- Lower half of a clamp that grips a removable arm in its socket.
- Two M4 screws, 75 mm apart, pull it up towards the feet of a collar. Each pulls 750 N.
- Between the screws it presses on a flat tongue, 49 mm wide and centred, in the socket's floor.
- The collar's feet stand 1 mm above the tongue's face, and the tongue must rise up to 0.4 mm.
- The collar is 24 mm long along the arm; the jaw should not stick out past it.
- Tightened and loosened at every packing, outdoors.
- 600 a year.

This is a short beam pulled at both ends and pushed in the middle. If the tongue's pressure is even, the bending moment at the centre is 750 × (37.5 − 12.25) = 18,900 N mm.

A flat bar 20 mm wide stays inside the collar's 24 mm. At 5 mm thick it sees 227 MPa, under the 276 MPa yield of 6061-T6. At 4 mm it would see 355 MPa and take a set, so 5 mm it is.

The jaw is 88 mm long with full round ends, which leaves metal round the two 4.5 mm holes and no corners to catch a hand. Its face is flat: the collar's feet are 1 mm higher, so the jaw can follow the tongue through its 0.4 mm without landing on them. With no bends or threads, it gets its whole shape from one laser cut, and either face can go up.

The model, in OpenSCAD:

```openscad
// Jaw.

$fn = 96;

CLEAR_4 = 4.5;
BARREL_X = 37.5;
JAW = [88, 20, 5];
JAW_SCREWS = [[-BARREL_X, 0], [BARREL_X, 0]];  // 750 N a screw at 0.6 N m
eps = 0.01;


module slot_overall(length, width) {
    hull()
        for (side = [-1, 1])
            translate([side * (length - width) / 2, 0])
                circle(d = width);
}


// Holes that go through the thickness at each point.
module drill(points, d, depth) {
    for (p = points)
        translate([p[0], p[1], -eps])
            cylinder(d = d, h = depth + 2 * eps);
}


module jaw() {
    difference() {
        linear_extrude(JAW[2])
            slot_overall(JAW[0], JAW[1]);
        drill(JAW_SCREWS, CLEAR_4, JAW[2]);
    }
}

jaw();
```
